The hub joins two folding propeller blades to a drone's motor. It turns at up to 4,050 rpm.

1. Motor face: a 9.94 mm spigot, 3 mm high, and four M3 threads on a 23 mm circle, 7 mm deep.
2. Blade pivots: 32 mm either side of the axis, on 6 mm shoulder screws put in from the motor's side. Their heads are 10 mm across and 4.5 mm high, and must not touch the motor.
3. Each blade root is 31 mm across and 5.5 mm thick, between two 2 mm washers. A 5 mm top plate with the same hole pattern closes the stack.
4. Tightening the motor screws must not pinch the blades, which swing by hand.
5. Each blade pulls outward with 2,000 N, shared between hub and top plate. Peak torque is 7 N m.
6. Balance matters. Spray and dust are constant.

Yearly need: 3,000.

Balance and true pivots decide this part, so I mill it from 6061 bar in two set-ups and ream the pilot and pivot holes.

The base is 12 mm thick and tapers from 36 mm across the middle to 10 mm radius round each pivot. From below, an 11 mm counterbore, 5.5 mm deep, sinks each screw head clear of the motor. That leaves 6.5 mm of reamed hole to hold the shoulder. Half a blade's pull, 1,000 N, meets about 140 mm² beside the pivot: 7 MPa.

A 30 mm post rises 9.75 mm above the base, 0.25 mm more than one blade and two washers. The top plate is clamped on this post, so the four motor screws pass their force straight down. A post of just 9.5 mm would leave the blades no play: a root moulded 0.1 mm too thick and two washers 0.05 mm over make a stack of 5.6 + 2 × 2.05 = 9.7 mm, 0.2 mm above such a post, and the motor screws would pinch it. At 9.75 mm, even that stack is 0.05 mm free. The lock nuts on the pivot screws are run down only until they touch the plate. The post also clears the blade roots by 32 − 15.5 − 15 = 1.5 mm. A 10 mm bore centres the hub on the motor's spigot.

The part in OpenSCAD (millimetres):

```openscad
// Hub.

$fn = 96;

M3_CLEAR = 3.4;
PIN_D = 6;
HUB_T = 12;
HUB_R = 18;
HUB_END_R = 10;
HUB_POST_D = 30;
HUB_PCD = 23;
HUB_PILOT_D = 10;
HUB_CBORE_D = 11;
HUB_CBORE_L = 5.5;
HUB_CHAMFER = 1;
PIVOT_R = 32;
WASHER_T = 2;
BLADE_ROOT_T = 5.5;
STACK_T = BLADE_ROOT_T + 2 * WASHER_T;
STACK_PLAY = 0.25;  // keeps the thickest root and washers free under the top plate
POST_TOP = HUB_T + STACK_T + STACK_PLAY;
eps = 0.01;

// A large circle and two small ones at +-reach on x, joined by their tangents.
module lozenge(middle_r, end_r, reach) {
    hull() {
        circle(r = middle_r);
        for (s = [1, -1])
            translate([s * reach, 0])
                circle(r = end_r);
    }
}

// The lozenge as a plate, chamfered around its top.
module plate() {
    hull() {
        linear_extrude(HUB_T - HUB_CHAMFER)
            lozenge(HUB_R, HUB_END_R, PIVOT_R);
        linear_extrude(HUB_T)
            lozenge(HUB_R - HUB_CHAMFER, HUB_END_R - HUB_CHAMFER, PIVOT_R);
    }
}

module through_hole(d, h) {
    translate([0, 0, -eps])
        cylinder(d = d, h = h + 2 * eps);
}

module hub() {
    difference() {
        union() {
            plate();
            cylinder(d = HUB_POST_D, h = POST_TOP);
        }
        through_hole(HUB_PILOT_D, POST_TOP);
        for (k = [0 : 3])
            rotate([0, 0, 45 + 90 * k])
                translate([HUB_PCD / 2, 0, 0])
                    through_hole(M3_CLEAR, POST_TOP);
        for (s = [1, -1])
            translate([s * PIVOT_R, 0, 0]) {
                through_hole(PIN_D, HUB_T);
                translate([0, 0, -eps])
                    cylinder(d = HUB_CBORE_D, h = HUB_CBORE_L + eps);
            }
    }
}

hub();
```
